- Holds the upper edge of a removable body panel on a floor robot. It stays on the frame when the panel comes off.
- Datum: top face of a 30 mm square frame tube, with an M6 thread on its centreline.
- The panel is 4 mm plastic, upright. Its inner face is about 50 mm outboard of the thread at one place and about 45 mm at the other; one design must fit both.
- An M5 screw enters through the panel from outside, 27 mm below the datum.
- A person leaning on the panel gives 200 N, shared by two brackets.
- Damp, with occasional splashes. Needed: 600 a year.

The screw comes from outside and nobody can reach behind the panel, so the thread belongs in the bracket itself. I use an angle, 25 mm wide, folded from 3 mm stainless 304. Its foot lies on the tube and its 62 mm leg hangs behind the panel, with an M5 thread 30 mm below the bracket's top face.

The distance from tube to panel differs by about 5 mm between the two places. A slot in the foot, 20 x 7.6 mm, lets the M6 screw sit anywhere from 41 to 53 mm behind the leg's outer face, which covers both and the panel's own scatter.

Half the lean, 100 N, acts 28.5 mm below the foot and bends it with 2.9 N m. The weakest place is beside the slot, where 17.4 mm of width is left: 109 MPa, about half the yield. The edges are tumbled smooth.

The model, in CadQuery:

```python
"""Quarter bracket, drawn upside down: z = 0 is the top face of its foot, 3 above the tube, and z points down. x = 0 is the leg's outer face, and x points to the panel."""

import cadquery as cq

BRACKET_T, BRACKET_W, BRACKET_H, SIDE_REACH = 3, 25, 62, 51  # sheet thickness, width, length of the leg; the foot ends 13 beyond SIDE_REACH
QUARTER_SCREW = 30


def make_side_bracket():
    """The angle, with the slot in its foot for the M6 screw."""
    # bent at an inner radius of one thickness
    return (
        cq.Workplane("XZ")
        .moveTo(-SIDE_REACH - 13, 0)
        .lineTo(-2 * BRACKET_T, 0)
        .tangentArcPoint((0, 2 * BRACKET_T), relative=False)
        .lineTo(0, BRACKET_H)
        .lineTo(-BRACKET_T, BRACKET_H)
        .lineTo(-BRACKET_T, 2 * BRACKET_T)
        .tangentArcPoint((-2 * BRACKET_T, BRACKET_T), relative=False)
        .lineTo(-SIDE_REACH - 13, BRACKET_T)
        .close()
        .extrude(BRACKET_W / 2, both=True)
        .faces("<Z")
        .workplane(origin=(4 - SIDE_REACH, 0, 0))
        .slot2D(20, 7.6)
        .cutBlind(-BRACKET_T)
    )


bracket = (
    make_side_bracket()
    .faces(">X")
    .workplane(origin=(0, 0, QUARTER_SCREW))
    .hole(5, BRACKET_T)
)

result = bracket
```
